Design the driven gear of a hand's joint. It meshes with a hardened stainless worm: single start, right hand, module 0.6, pitch diameter 7.2 mm, outside 8.4 mm, 25° pressure angle, axis 12 mm from the joint's axle. The ratio is 28:1.

Looking along the axle with the joint open, the worm lies at 180°. The gear turns clockwise from 2° behind open to 85° beyond it. A 4.02 mm axle and, at 90° and 5.3 mm out, a 2.5 m6 dowel carry the torque to the yoke; neither may have play.

The housing's pocket is 6.1 mm wide. Two link leaves run beside the teeth, their inner faces 2.15 mm either side of the middle, and rely on the gear to keep them in place. A touch sensor's wires also pass through the pocket. With the joint open they cross the hub at 0°, on the side away from the worm, about 4.3 mm from the axle's centre; as it closes they swing round with the gear, ahead of the dowel. That side of the gear must stay bare.

Rated torque is 2.2 N m for a million cycles. The gear must also hold 6.2 N m standing still. It is greased, in an open joint indoors. We need 6,000 a year.

At 6.2 N m the teeth take 6.2 / 0.0084 = 740 N. That is too much for small bronze teeth, so I choose 16MnCr5 with a thin hard case over a tough core. Electroless nickel keeps off rust and gives the stainless worm an unlike face to run on.

The joint turns only 87°, so nine teeth of the 28 are enough. At 6,000 a year hobbing pays: a whole wheel is turned and plunge hobbed, which throats the teeth round the worm for line contact, then milled back to the sector.

The teeth are 4 mm wide, 0.15 mm clear of each leaf, so they guide the leaves. The hub is 6 mm wide and leaves 0.05 mm a side in the pocket.

Both bores are press fits, 4.01 and 2.49 mm. The dowel carries 6.2 / 0.0053 = 1,170 N, or 138 MPa on the 3.4 mm of bore between its lead-ins.

CAD program (CadQuery, mm):

```python
"""Worm sector. Nine teeth of a throated 28-tooth wheel, which touch the worm along lines: 0.7 GPa at the rated torque and 1.2 at the 6.2 N m held standing still, which bronze teeth would not bear.
Its sides keep the link leaves on their pins, and the sensor's wires pass over the bare side of its hub."""

import math
import cadquery as cq

MODULE, WHEEL_TEETH, WORM_PITCH_D, PRESSURE, BACKLASH = 0.6, 28, 7.2, 25, 0.04  # worm and sector each have this backlash, for the quench and the plating
LEAD = math.pi * MODULE
WHEEL_R = MODULE * WHEEL_TEETH / 2
CENTRES = WHEEL_R + WORM_PITCH_D / 2
WORM_D = WORM_PITCH_D + 2 * MODULE
SECTOR_TEETH, SECTOR_R, SECTOR_WIDTH, HUB_D, HUB_WIDTH = 9, 9.2, 4, 6, 6
THROAT_D, TOOTH_ANGLE = WORM_PITCH_D - 2 * MODULE, 360 / WHEEL_TEETH
SECTOR_FROM = 180 - 1.5 * TOOTH_ANGLE
SECTOR_TO = SECTOR_FROM + SECTOR_TEETH * TOOTH_ANGLE
AXLE_D = 4
DRIVE_PIN_D, DRIVE_R, DRIVE_BOSS_R = 2.5, 5.3, 2.3  # the pin beside the axle by which the sector turns its yoke
PRESS = 0.02
LEAD_IN = 0.3
DRIVE_BORE_D = DRIVE_PIN_D - PRESS / 2


def belt(wheels):
    """The outline of a belt laid anticlockwise round wheels (u, v, r); r = 0 is a corner, and a negative r bends it inward."""
    spans = []
    for (u0, v0, r0), (u1, v1, r1) in zip(wheels, wheels[1:] + wheels[:1]):
        out = math.atan2(v1 - v0, u1 - u0) - math.acos((r0 - r1) / math.hypot(u1 - u0, v1 - v0))
        spans.append([(u + r * math.cos(out), v + r * math.sin(out)) for u, v, r in ((u0, v0, r0), (u1, v1, r1))])
    outline = cq.Workplane("XY").moveTo(*spans[0][0])
    for (_, b), (c, _) in zip(spans, spans[1:] + spans[:1]):
        outline = outline.lineTo(*b)
        if math.dist(b, c) > 1e-6:
            outline = outline.tangentArcPoint(c, relative=False)
    return outline.close()


def flexed(point, angle):
    """A point (x, y) turned clockwise about the axle by an angle in degrees."""
    cos, sin = math.cos(math.radians(angle)), math.sin(math.radians(angle))
    return point[0] * cos + point[1] * sin, point[1] * cos - point[0] * sin


def polar(r, angle):
    return r * math.cos(math.radians(angle)), r * math.sin(math.radians(angle))


def led_in(d, half):
    """A bore along Z with a lead-in at both faces."""
    r = d / 2
    mouth = [(0, half + 1), (r + LEAD_IN, half + 1), (r + LEAD_IN, half), (r, half - LEAD_IN)]
    return (
        cq.Workplane("XZ")
        .polyline(mouth + [(x, -z) for x, z in reversed(mouth)])
        .close()
        .revolve(360, (0, 0, 0), (0, 1, 0))
    )


def tooth_gap(z):
    """A gap of the sector, on X, at z from its middle plane: what the worm's thread sweeps there as it rolls on the pitch circle."""
    def thread(x, way):
        half = (LEAD / 2 + BACKLASH) / 2 - (math.hypot(CENTRES - x, z) - WORM_PITCH_D / 2) * math.tan(math.radians(PRESSURE))
        return way * half + LEAD * math.atan2(z, CENTRES - x) / math.tau

    def flank(x, way):
        y = (WHEEL_R - x) * 1e-6 / (thread(x + 1e-6, way) - thread(x, way))
        return flexed((x, y), math.degrees((y - thread(x, way)) / WHEEL_R))

    root, over = CENTRES - math.sqrt((WORM_D / 2 + MODULE / 4) ** 2 - z * z), SECTOR_R
    middle = (root + over) / 2
    return (
        cq.Workplane("XY", origin=(0, 0, z))
        .moveTo(*flank(over, 1))
        .threePointArc(flank(middle, 1), flank(root, 1))
        .threePointArc(polar(root, math.degrees(thread(root, 0) / WHEEL_R)), flank(root, -1))
        .threePointArc(flank(middle, -1), flank(over, -1))
        .close()
        .val()
    )


def sector_outline():
    root = WHEEL_R - MODULE
    fan = [(*polar(r, a), 0) for r, a in ((root, SECTOR_FROM), (12, SECTOR_FROM), (12, (SECTOR_FROM + SECTOR_TO) / 2), (12, SECTOR_TO), (root, SECTOR_TO))]
    return belt([(0, 0, HUB_D / 2 + 0.2), (0, DRIVE_R, DRIVE_BOSS_R), (-5.4, 6.6, -2.1), *fan])


gap = cq.Solid.makeLoft([tooth_gap(k * (SECTOR_WIDTH + 0.2) / 4) for k in range(-2, 3)])
gaps = (
    cq.Workplane("XY")
    .polarArray(0, SECTOR_FROM, SECTOR_TO - SECTOR_FROM, SECTOR_TEETH + 1)
    .eachpoint(lambda loc: gap.moved(loc))
)
throat = (
    cq.Workplane("XZ")
    .moveTo(CENTRES, 0)
    .circle(THROAT_D / 2)
    .revolve(360, (0, 0, 0), (0, 1, 0))
)
sector = (
    cq.Workplane("XY")
    .cylinder(SECTOR_WIDTH, SECTOR_R)
    .cut(throat)
    .intersect(sector_outline().extrude(SECTOR_WIDTH, both=True))
    .cut(gaps)
    .union(cq.Workplane("XY").cylinder(HUB_WIDTH, HUB_D / 2))
    .cut(led_in(AXLE_D + PRESS / 2, HUB_WIDTH / 2))
    .cut(led_in(DRIVE_BORE_D, SECTOR_WIDTH / 2).translate((0, DRIVE_R, 0)))
)

result = sector
```
